- Holds the end of a lift chain on a truck's fork carriage. There are two chains, one on each side.
- Datum: the rear face of the carriage's back plate, and the middle of the truck.
- The chain pulls straight up, 40 mm behind the face and 88 mm off the middle.
- It ends in an M16 anchor. The shank passes down through the lug and reaches 70 mm below the lug's upper side. A nut 14.8 mm high and 24 mm across flats bears underneath.
- Pull: 13.3 kN at the rated load, 18.5 kN peak, for every lift.
- A fixed ring of 66 mm radius surrounds a point 105 mm behind the face, on the middle line. The lug travels past it and must not touch.
- 80 a year.

This is a short bracket, loaded 40 mm from its weld: 18.5 kN × 40 mm = 0.74 kN m at the peak. Height resists that best, and the anchor limits it, since 70 mm of shank must also hold the nut. I take 50 mm, which leaves about 5 mm of thread below the nut.

With 54 mm of width the root section is 54 × 50² / 6 = 22,500 mm³, and the stress 33 MPa. The weld is a fillet all round with a 7 mm throat: (54 × 50 + 50² / 3) × 7 = 24,700 mm³, so 30 MPa, with 13 MPa of shear. That is low enough for a weld loaded at every lift.

The block reaches 26 mm past the chain's line, so the whole nut has a seat. Its free corners are rounded by 12 mm, which leaves 11 mm to the fixed ring. The hole is 17.5 mm, drilled square to the seat. The outline is cut from thick S355 plate.

The part in build123d (millimetres):

```python
"""Anchor lug.

The origin lies on the chain's line, at the lug's underside. Z points up, and X away from the back plate, whose rear face is at X = -40.
"""

from build123d import *

INNER_TIE_T = 50
LIFT_X = 1150
CHAIN_R = 65
CHEEK_X1 = 1045
THREADS = {3: (0.5, 3.4, 5.5, 2.5), 4: (0.7, 4.5, 7, 3), 5: (0.8, 5.5, 8.5, 4), 6: (1, 6.6, 10, 5), 8: (1.25, 9, 13, 6),
           10: (1.5, 11, 16, 8), 12: (1.75, 13.5, 18, 10), 16: (2, 17.5, 24, 14)}
CUT = Mode.SUBTRACT


def span(size):
    return size if isinstance(size, tuple) else (-size / 2, size / 2)


def rod(d, z, place=Pos(), mode=Mode.ADD):
    """A cylinder along the Z of a place."""
    z0, z1 = span(z)
    with Locations(place * Pos(0, 0, (z0 + z1) / 2)):
        Cylinder(d / 2, z1 - z0, mode=mode)


def outline(corners, mode=Mode.ADD):
    """A polygon in the open sketch; a third number rounds that corner."""
    face = Face(Wire.make_polygon([c[:2] for c in corners]))
    for c in corners:
        if len(c) > 2 and c[2]:
            face = face.fillet_2d(c[2], [face.vertices().sort_by_distance((*c[:2], 0))[0]])
    add(face, mode=mode)


def about_x(half):
    """An outline that is symmetric about the sketch's X axis, from its upper half."""
    return [*half, *((c[0], -c[1], *c[2:]) for c in reversed(half))]


with BuildPart() as lug:
    with BuildSketch():
        outline(about_x([(CHEEK_X1 - LIFT_X + CHAIN_R, 27), (26, 27, 12)]))
    extrude(amount=INNER_TIE_T)
    rod(THREADS[16][1], (0, INNER_TIE_T), mode=CUT)

result = lug.part
```
